We need the soft front half of the safety cushion that repeats most on the elbow, six per arm and 360 a year. A 10 N touch has to raise the air pressure inside enough for a sensor to notice, and a harder knock should be cushioned.

The rear half is a flat plate, 192 × 192 mm with 18 mm corner radii and 2 mm thick. The two must join airtight round the edge. The sensor sits in the middle of the plate and stands 1 mm into the cushion. It must sense a touch anywhere on the pad.

Neighbouring cushions repeat every 200 mm and are 30 mm high, measured from the plate's rear face. The surface should be level with theirs. Bare hands and dusty sleeves will touch it daily.

At 360 a year, all alike, a mould makes sense, and TPU gives softness and an airtight skin in one shot. The part is an open box, so it comes straight off a core. Its sides have 1.5° of draft.

The outline matches the plate's 192 mm square, and the 2 mm wall ends in a flat rim that is hot-plate welded to it. The front skin is 2 mm as well, and its outer edge is rounded 13 mm.

A skin this wide would sag and flutter without support. Four ribs, 40 mm apart, run across the inside. They are only 1 mm thick at the free edge and 1.55 at the skin, so they stiffen it lightly and fold under a knock. The taper also lets them leave the core.

The ribs stop 5 mm above the plate. Air passes beneath them, so pressure from any corner reaches the sensor, and they clear its housing.

The model, in build123d:

```python
"""Square pad."""

import math
from build123d import *

def up(z, x=0, y=0):
    return Plane((x, y, z), (1, 0, 0), (0, 0, 1))


def near(y, x=0, z=0):
    return Plane((x, y, z), (1, 0, 0), (0, -1, 0))


def tan(degrees):
    return math.tan(math.radians(degrees))


def oblong(x0, x1, y0, y1, r=0):
    return [(x0, y0, r), (x1, y0, r), (x1, y1, r), (x0, y1, r)]


def centred(length, width, r=0):
    return oblong(-length / 2, length / 2, -width / 2, width / 2, r)


DRAFT = 1.25
MODULE, SEAM, CORNER_R, EDGE_R = 200, 8, 18, 13
BACK = 2
RIB_PITCH = 40
SIDE_T = 20
ELBOW_T = 30
THIN_T = 12
SQUARE = MODULE - SEAM
SIDE_W = 153
EDGE_W = 140
EDGE_L = 196
SHORT_L = 136
WIDE_W = 300
GUARD_W = 104


def trace(corners, inset=0, closed=True):
    """Lines and arcs through corners (x, y, radius), moved to their left by inset."""
    points, edges, ends = [Vector(c[0], c[1]) for c in corners], [], []
    for k, (point, corner) in enumerate(zip(points, corners)):
        before, after = point - points[k - 1], points[(k + 1) % len(points)] - point
        if not closed:
            before, after = after if k == 0 else before, before if k == len(points) - 1 else after
        before, after = before.normalized(), after.normalized()
        turn = math.atan2(before.cross(after).Z, before.dot(after))
        point = point + Vector(-before.Y - after.Y, before.X + after.X) * inset / (1 + before.dot(after))
        radius = max(corner[2] - math.copysign(1, turn) * inset, 0.5) if len(corner) > 2 and corner[2] else 0
        reach = radius * math.tan(abs(turn) / 2)
        ends.append((point - before * reach, point + after * reach, before))
    for k, (start, end, way) in enumerate(ends):
        if (end - start).length > 1e-6:
            edges.append(Edge.make_tangent_arc(start, way, end))
        following = ends[(k + 1) % len(ends)][0]
        if (closed or k < len(ends) - 1) and (following - end).length > 1e-6:
            edges.append(Edge.make_line(end, following))
    return edges


def outline(corners, inset=0):
    """A sketch of a polygon with rounded corners, drawn in by inset."""
    area = sum(a[0] * b[1] - a[1] * b[0] for a, b in zip(corners, [*corners[1:], corners[0]]))
    return Face(Wire(trace(corners if area > 0 else corners[::-1], inset)))


def prism(plane, sketch, height, mode=Mode.ADD):
    extrude(plane * sketch, abs(height), plane.z_dir * math.copysign(1, height), mode=mode)


def drafted(plane, corners, height, edge=0, draft=DRAFT, inset=0):
    """A block that stands on the plane, with draft, and with its top edge rounded."""
    with BuildPart() as block:
        loft([outline(corners, inset), Pos(0, 0, height) * outline(corners, inset + height * tan(draft))], ruled=True)
        if edge:
            fillet(block.faces().sort_by(Axis.Z)[-1].edges(), edge)
    return plane * block.part


MOULDED = {
    "Side pad": (centred(SQUARE, SIDE_W, CORNER_R), SIDE_T),
    "Square pad": (centred(SQUARE, SQUARE, CORNER_R), ELBOW_T),
    "Edge pad": (centred(EDGE_L, EDGE_W, CORNER_R), THIN_T),
    "Short edge pad": (centred(SHORT_L, EDGE_W, CORNER_R), THIN_T),
    "Wide pad": (centred(EDGE_L, WIDE_W, CORNER_R), THIN_T),
    "Guard pad": (centred(EDGE_L, GUARD_W, CORNER_R), THIN_T),
}
MOULD_DRAFT = 1.5


def hull_forms(name):
    """The outside of a flat moulded hull, and the ribbed room under it."""
    corners, thick = MOULDED[name]
    edge = min(EDGE_R, thick / 2)
    with BuildPart() as room:
        add(drafted(up(BACK), corners, thick - 2 * BACK, edge - BACK, MOULD_DRAFT, BACK))
        for x in (x for x in range(-60, 61, RIB_PITCH) if abs(x) < corners[1][0] - CORNER_R):
            prism(near(200, x), outline([(-0.5, 7), (0.5, 7), (0.8, thick), (-0.8, thick)]), 400, Mode.SUBTRACT)
    return drafted(up(BACK), corners, thick - BACK, edge, MOULD_DRAFT), room.part


def moulded_hull(outside, room):
    with BuildPart() as hull:
        add(outside)
        add(room, mode=Mode.SUBTRACT)
    return hull.part


result = moulded_hull(*hull_forms('Square pad'))
```
